A spraying drone stands on two skids, each with two legs that lean inward by 20° from the vertical. Design the leg. Stations run up the leg from the skid's axis.

- Skid fitting: an 18 mm socket with its floor at 12 mm. A 3 mm cross-bolt at 24 mm runs in the plane of the lean.
- Two braces to the neighbouring leg: 18 mm rings centred at 123 and 327 mm. Each has a 3.1 mm hole on the side away from that neighbour.
- Body socket: 18 mm bore, mouth at 422 mm, floor at 460 mm.

The worst case is a 3 g landing on one skid, which puts 490 N vertically on the foot of one leg. Mud, chemicals and rinse water are part of the job. 12,000 legs a year.

The sockets fix the outside at 18 mm and the length at 448 mm, so the wall is what I choose. At the body socket's mouth the foot lies 422 × sin 20° = 144 mm to the side. 490 N there makes 71 N m.

With a 1.5 mm wall the tube has a section modulus of 296 mm³, which gives 239 MPa. The thrust along the leg adds 6, against a yield of 275 for 6061-T6. A 1 mm wall would reach 329 MPa in bending and stay bent.

A straight drawn tube needs only sawing, drilling in a jig and anodising. The 3.2 mm bolt hole goes through the walls that bend most, but so near the foot that the moment there is small. The two rivet holes are higher up, where bending is large. They are drilled through one wall only, on the side, where it is hardly stressed.

CAD program (CadQuery, mm):

```python
"""Leg."""

import cadquery as cq

RIVET_HOLE = 3.1
LEG_D, LEG_WALL = 18, 1.5
LEG_START, LEG_END = 12, 460  # along the leg from the skid's axis
TEE_BOLT = 24
BRACE_AT = (123, 327)

LEG_BORE = LEG_D - 2 * LEG_WALL

leg = (
    cq.Workplane("XY", origin=(0, 0, LEG_START))
    .circle(LEG_D / 2)
    .circle(LEG_BORE / 2)
    .extrude(LEG_END - LEG_START)
)

bolt_hole = cq.Workplane("YZ", origin=(0, 0, TEE_BOLT)).circle(3.2 / 2).extrude(LEG_D, both=True)
rivet_holes = (
    cq.Workplane("XZ", origin=(0, LEG_D / 2, 0))
    .pushPoints([(0, z) for z in BRACE_AT])
    .circle(RIVET_HOLE / 2)
    .extrude(4)
)

result = leg.cut(bolt_hole).cut(rivet_holes)
```
